- Open-backed housing for an exoskeleton's batteries and electronics.
- Datum: x from the middle, z up from the hip axis, depth back from the front face.
- Holds two packs, 130 wide × 68 high × 40 deep, at z −29 and 281, on hold-downs 160 wide with M3 screws at x ±74; two 74 × 84 boards at x ±43, z 204, on M3 standoffs 64 × 74 apart.
- Frame in front: M4 at x 0, z 40 and 230. M6 screws at x ±47 and ±65, z 85 and 123, clamp a beam and handle blocks through it; the blocks' 5 mm dowels pass too, at x ±56, z 114 and 132.
- Sideways: the beam, 46 high at z 85, to depth 27; 22 mm handle tubes at z 123, depth 57, fitted from behind; adjusting shafts with 16 mm collars in the walls at z 19, depth 38, whose bushes have M3 screws at depth 24 and 52.
- Walls also hold a 10 mm switch (right) and a 16 mm charge socket (left).
- Leg cables leave forwards at x ±24, z 122 to 152.
- Rear cover: inner radius 1,176, depth 77 at z 130; M4 screws hold it through the side walls at depth 50, z −45 and 305.
- 100 a year, indoors.

It's a box with one open side and many holes, so I cut it flat by laser and fold four walls. 5052-H32 takes a 2 mm inside radius at 2 mm thickness, and each hole is placed in the flat.

The hold-downs set the width: 170 outside leaves 166 for their 160. The packs reach from z −63 to 315, so the case runs from −70 to 322. The side walls follow the cover's curve 1 mm short of it; the end walls stop straight at 58 mm. The corners are left open for the folds, and holes near the two lower ones let small blocks tie the walls under the lower pack.

The handle tubes arrive from behind with their blocks, so their slots are open to the rear. The beam slides in from the side through windows 47 mm high. The floor is only clamped between beam and frame, so it needs clearance holes there and no stiffening. Black paint finishes it, but both faces of the floor are masked from z 61 to 139: the M6 screws there stretch only a few hundredths of a millimetre, and paint that creeps between beam, blocks and frame would slacken them.

On bare 2 mm edges in the two cable slots, a leg cable that is pulled taut could chafe through. So I line each slot with clip-on nylon edging for 2 mm sheet before the cables go in, notched so that it bends round the 5 mm corners; at 2 mm thick it leaves 12 × 26 mm of the 16 × 30.

CAD program (CadQuery, mm):

```python
"""Back case. x and z are as in the brief; y points forward with the front face at y = -158, so depth is -158 - y."""

import cadquery as cq

SHIELD_Z = (-77, 337)
SHIELD_Y = -239
SHIELD_BOW = 1180
SHIELD_T = 4
SHIELD_MID = sum(SHIELD_Z) / 2
MOUNT_OFF, MOUNT_SCREW_Y = 175, -208
CASE_HALF, CASE_Z, CASE_Y, CASE_T = 85, (-70, 322), -160, 2  # CASE_Y: the floor's inner face
SLIDE_Z = 85
BEAM_SCREWS_X = (47, 65)
DOWELS_Z = (9, -9)
LEAD_Y, LEAD_Z = -196, 19
HANDLE_D = 22
HANDLE_Y = -215
HANDLE_Z = 123
SWITCH_AT, SOCKET_AT = (-200, 236), (-204, 210)
BATTERY_Z = (-29, 281)
STRAP_SCREW_X = 74
BOARD_X = 43
BOARD_Z = 204
BOARD_HOLES = [(x, y) for x in (-32, 32) for y in (-37, 37)]
CASE_SCREWS = [(0, 40), (0, 230)]
CABLE_SLOT_X = 24
CLEAR = {2.5: 2.9, 3: 3.4, 4: 4.5, 5: 5.5, 6: 6.6, 8: 9}  # ISO 273 medium


def mirrored(spots):
    return [(side * x, z) for side in (1, -1) for x, z in spots]


BEAM_SCREWS, BLOCK_SCREWS = (mirrored([(x, z) for x in BEAM_SCREWS_X]) for z in (SLIDE_Z, HANDLE_Z))
BLOCK_DOWELS = mirrored([(sum(BEAM_SCREWS_X) / 2, HANDLE_Z + z) for z in DOWELS_Z])
STRAP_SCREWS = [(x, z) for z in BATTERY_Z for x in (STRAP_SCREW_X, -STRAP_SCREW_X)]
STANDOFFS = [(side * BOARD_X + x, BOARD_Z + y) for side in (1, -1) for x, y in BOARD_HOLES]
BUSH_SCREWS = [(LEAD_Y + 14, LEAD_Z), (LEAD_Y - 14, LEAD_Z)]
MOUNT_SCREWS = [(MOUNT_SCREW_Y, SHIELD_MID + MOUNT_OFF), (MOUNT_SCREW_Y, SHIELD_MID - MOUNT_OFF)]
CASE_END_Y = -216
CORNER, CORNER_Y, CORNER_STEP = (17, 12), -184, 9  # the block behind each lower corner's screw
CORNER_AT = (CASE_HALF - CASE_T - CORNER[0] / 2, CORNER_Y, CASE_Z[0] + CASE_T + CORNER[1] / 2)

(z0, z1), front, t = CASE_Z, CASE_Y + CASE_T, CASE_T


def block(half, y0, y1, low, high, axis, r):
    """A block centred on x, with its front edges along the axis rounded."""
    return (
        cq.Workplane("XY", origin=(0, y0, low))
        .box(2 * half, y1 - y0, high - low, centered=(True, False, False))
        .edges(f"|{axis} and >Y")
        .fillet(r)
    )


# floor and side walls, their back edges bowed to the shield
walls = (
    block(CASE_HALF, -240, front, z0 + 2 * t, z1 - 2 * t, "Z", 2 * t)
    .cut(block(CASE_HALF - t, -240, CASE_Y, z0 + 2 * t, z1 - 2 * t, "Z", t))
    .intersect(
        cq.Workplane("YZ")
        .pushPoints([(SHIELD_Y + SHIELD_BOW, SHIELD_MID)])
        .circle(SHIELD_BOW - SHIELD_T - 1)
        .extrude(90, both=True)
    )
)

# floor and end walls
ends = block(CASE_HALF - 3 * t, CASE_END_Y, front, z0, z1, "X", 2 * t).cut(
    block(CASE_HALF - 3 * t, CASE_END_Y, CASE_Y, z0 + t, z1 - t, "X", t)
)

case = walls.union(ends)

# the beam passes
case = case.cut(
    cq.Workplane("XY", origin=(0, 0, SLIDE_Z))
    .pushPoints(mirrored([(CASE_HALF - 1.5 * t, (front - 188) / 2)]))
    .box(3 * t, front + 188, 47)
)

# leg cables; lined with nylon edging
case = case.cut(
    cq.Workplane("XZ", origin=(0, front, 0))
    .pushPoints(mirrored([(CABLE_SLOT_X, 137)]))
    .rect(16, 30)
    .extrude(t)
    .edges("|Y")
    .fillet(5)
)

# handle
case = case.cut(
    cq.Workplane("YZ")
    .pushPoints([((HANDLE_Y - 250) / 2, HANDLE_Z)])
    .slot2D(HANDLE_Y + 250 + HANDLE_D + 1, HANDLE_D + 1)
    .extrude(90, both=True)
)

# holes through both side walls
for d, spots in (
    (17, [(LEAD_Y, LEAD_Z)]),
    (CLEAR[4], MOUNT_SCREWS),
    (4.2, BUSH_SCREWS),
    (CLEAR[3], [CORNER_AT[1:]]),
):
    case = case.cut(cq.Workplane("YZ").pushPoints(spots).circle(d / 2).extrude(90, both=True))

case = case.cut(cq.Workplane("YZ").pushPoints([SWITCH_AT]).circle(10.2 / 2).extrude(90))
case = case.cut(cq.Workplane("YZ").pushPoints([SOCKET_AT]).circle(16.2 / 2).extrude(-90))  # charge socket

# corner screws in the lower end wall
case = case.cut(
    cq.Workplane("XY", origin=(0, 0, z0))
    .pushPoints(mirrored([(CORNER_AT[0], CORNER_Y - CORNER_STEP)]))
    .circle(CLEAR[3] / 2)
    .extrude(t)
)

# holes through the floor
for d, spots in (
    (CLEAR[6], BEAM_SCREWS + BLOCK_SCREWS + BLOCK_DOWELS),
    (CLEAR[4], CASE_SCREWS),
    (4.2, STRAP_SCREWS + STANDOFFS),
):
    case = case.cut(cq.Workplane("XZ", origin=(0, front, 0)).pushPoints(spots).circle(d / 2).extrude(t))

result = case
```
